- Hard stop for the first axis of an industrial arm. It hangs on a pivot in the turning frame, and a lug on the fixed base pushes it over, so that the axis gets a full turn before it stops.
- Datum: the pivot's axis, which points at the arm's first axis; the pin lies 183 mm from the first axis.
- Pivot: shoulder screw with an 11.97 mm shank, across a slot whose cheeks are 25 mm apart.
- The slot lets the pin tip 16° each way, onto half-round flanks of 12.4 mm radius. They support it to about 50 mm from the pivot. Behind the pivot, 18 mm are free.
- The lug's flank runs from about 105 mm from the pivot to the base's deck, at 152 mm.
- Load: 3,000 N m of drive torque, without lasting bend. In a crash at 175°/s the pin may be spent, but mustn't snap.
- In the open, dusty, hosed down.
- 1,500 a year.

The sideways force is 3,000 / 0.183 = 16.4 kN. It acts about 55 mm beyond the slot's mouth, so the pin bends there with 900 N m. A 24 mm bar (1,357 mm³) sees about 665 MPa, under the 750 MPa or so at which 42CrMo4 yields as sold; 22 mm would see 860 and stay bent. The margin is thin and needs a test.

The steel isn't hardened further, because in a crash it has to bend and soak up the blow.

The pin is bright bar cut to 155 mm: 142 mm toward the lug, which overlaps it by more than 30 mm and stays 10 mm off the deck, and 13 mm behind the pivot, which swings clear in the 18 mm. At 24 mm it has 0.5 mm of play at each cheek. The cross hole is 12.1 mm, free on the screw. Both ends have 1 mm chamfers, and zinc plating keeps off rust.

The part in CadQuery (millimetres):

```python
"""Stop pin."""

import cadquery as cq

STOP_PIN_D, PIN_CIRCLE = 24, 183  # the stop pin, and its distance from axis 1
PIN_PIVOT = (300, 0, -PIN_CIRCLE)
PIVOT_HOLE = 12.1
PIN_TIP = 158
PIN_TAIL = 13

piece = (
    cq.Workplane("XY", origin=(0, 0, -PIN_TAIL))
    .circle(STOP_PIN_D / 2)
    .extrude(PIN_TAIL + PIN_PIVOT[0] - PIN_TIP)
    .faces("<Z or >Z")
    .edges()
    .chamfer(1)
)

pin_hole = cq.Workplane("YZ").circle(PIVOT_HOLE / 2).extrude(30, both=True)

result = piece.cut(pin_hole)
```
